Design the hinge piece that joins a drone's folding arm to its frame.

Datum: folding axis z, mid-height z = 0, arm along +x.

- It turns between two 1.5 mm plates with inner faces at z = ±10 and 12 mm holes. A 1 mm rubber washer, 12 × 16 mm, lies on each side and should be squeezed by about a fifth.
- The arm is a 16 × 14 mm carbon tube with its rotors at x = 286.5. They lift 14 N. An upright dowel, 2 × 18 mm, crosses the tube at x = 20 and sets the rotors' axis plumb.
- Two 2.3 mm wires and one of 1.8 mm come out of the tube and leave upward along the folding axis, through rubber bushes 9.6 mm across.
- A lock pin, 7.44 mm across and 13 mm long, stands on the lower plate at x = −12.5. It lifts 3 mm against a spring that bears on this piece, and carries 390 N sideways.
- 5 mm posts stop the arm: one at x = 18, the other on the opposite side at x = 15.7, both 11.6 mm off the arm's axis.
- Outdoor use; 400 a year.

Trunnions, tube socket and lock bore must stay true to one another, so they are milled from one block of 7075. Black anodising protects the trunnions, which turn in the plates.

The trunnions are 11.92 mm across, for 0.08 mm of play. They are bored to 9.2 mm, so the wires rise through the upper one and only twist. The body is 18.4 mm high, which leaves 0.8 mm for each washer.

The posts fix the socket's outside at 18.2 mm (2 × 11.6 − 5). Its bore is 16.2 mm, for 0.1 mm of glue all round, and that leaves a 1 mm wall. The socket is 20 mm long and gives 1,000 mm² of bond. A 2 mm cross hole takes a dowel that sets the arm's rotation.

Behind the pivot the body narrows to a 9.2 mm tail. Its 7.5 mm lock bore ends 16 mm above the plate, which stops the pin after 3 mm and backs the spring.

The part in build123d (millimetres):

```python
"""Front root. Swings between the plates on two hollow trunnions; the arm's wires rise through the upper one, along the folding axis."""

from build123d import *

ARM_D = 16
GLUE = 0.1  # gap all round the bonded tube
PRESS = 0.01
EDGE = 0.3  # lead-in chamfers
PLATE_T = 1.5
POST_L = 20
ROOT_H, ROOT_TAIL, ROOT_ROUND, ROOT_PASSAGE = 18.4, 9.2, 4, 9
SOCKET_X, SOCKET_D, SOCKET_L, SOCKET_BORE = 8, 18.2, 20, ARM_D + 2 * GLUE
KEY_D = 2
KEY_AT = 12
PIVOT_D, PIVOT_BORE, PIVOT_PLAY, PIVOT_TOP = 12, 9.2, 0.08, POST_L / 2 + PLATE_T + EDGE
LOCK_R = 12.5
LOCK_LOBE = 5.2
LOCK_BORE = 7.5
LOCK_TRAVEL = 3
LOCK_TOP = 13


def socket(start):
    """The bore for a bonded arm, with its lead-in."""
    r, end = SOCKET_BORE / 2, start + SOCKET_L
    return Solid.revolve(Face(Wire.make_polygon([(start, 0), (end, 0), (end, r + EDGE), (end - EDGE, r), (start, r)])), 360, Axis.X)


def root_outline():
    """The wedge that runs from the socket's shoulder past the pivot to the lock pin."""
    tail = -LOCK_R - LOCK_LOBE
    with BuildSketch() as outline:
        Polygon((tail, -ROOT_TAIL / 2), (SOCKET_X, -ROOT_H / 2), (SOCKET_X, ROOT_H / 2), (tail, ROOT_TAIL / 2), align=None)
        fillet(outline.vertices().group_by(Axis.X)[0], ROOT_ROUND)
    return outline.sketch


with BuildPart() as piece:
    extrude(root_outline(), ROOT_H / 2, both=True)
    Cylinder((PIVOT_D - PIVOT_PLAY) / 2, 2 * PIVOT_TOP)
    ends = piece.edges().group_by(Axis.Z)
    chamfer(ends[0] + ends[-1], EDGE)
    with BuildSketch(Plane.YZ.offset(SOCKET_X)):
        Circle(SOCKET_D / 2)
    extrude(amount=SOCKET_L)
    add(socket(SOCKET_X), mode=Mode.SUBTRACT)
    with Locations(Plane.YZ.offset(SOCKET_X)):
        Hole(ROOT_PASSAGE / 2, SOCKET_X)
    Hole(PIVOT_BORE / 2)
    with Locations((SOCKET_X + KEY_AT, 0)):
        Hole((KEY_D - PRESS) / 2)
    with Locations((-LOCK_R, 0, -POST_L / 2)):
        Hole(LOCK_BORE / 2, LOCK_TOP + LOCK_TRAVEL)

result = piece.part
```
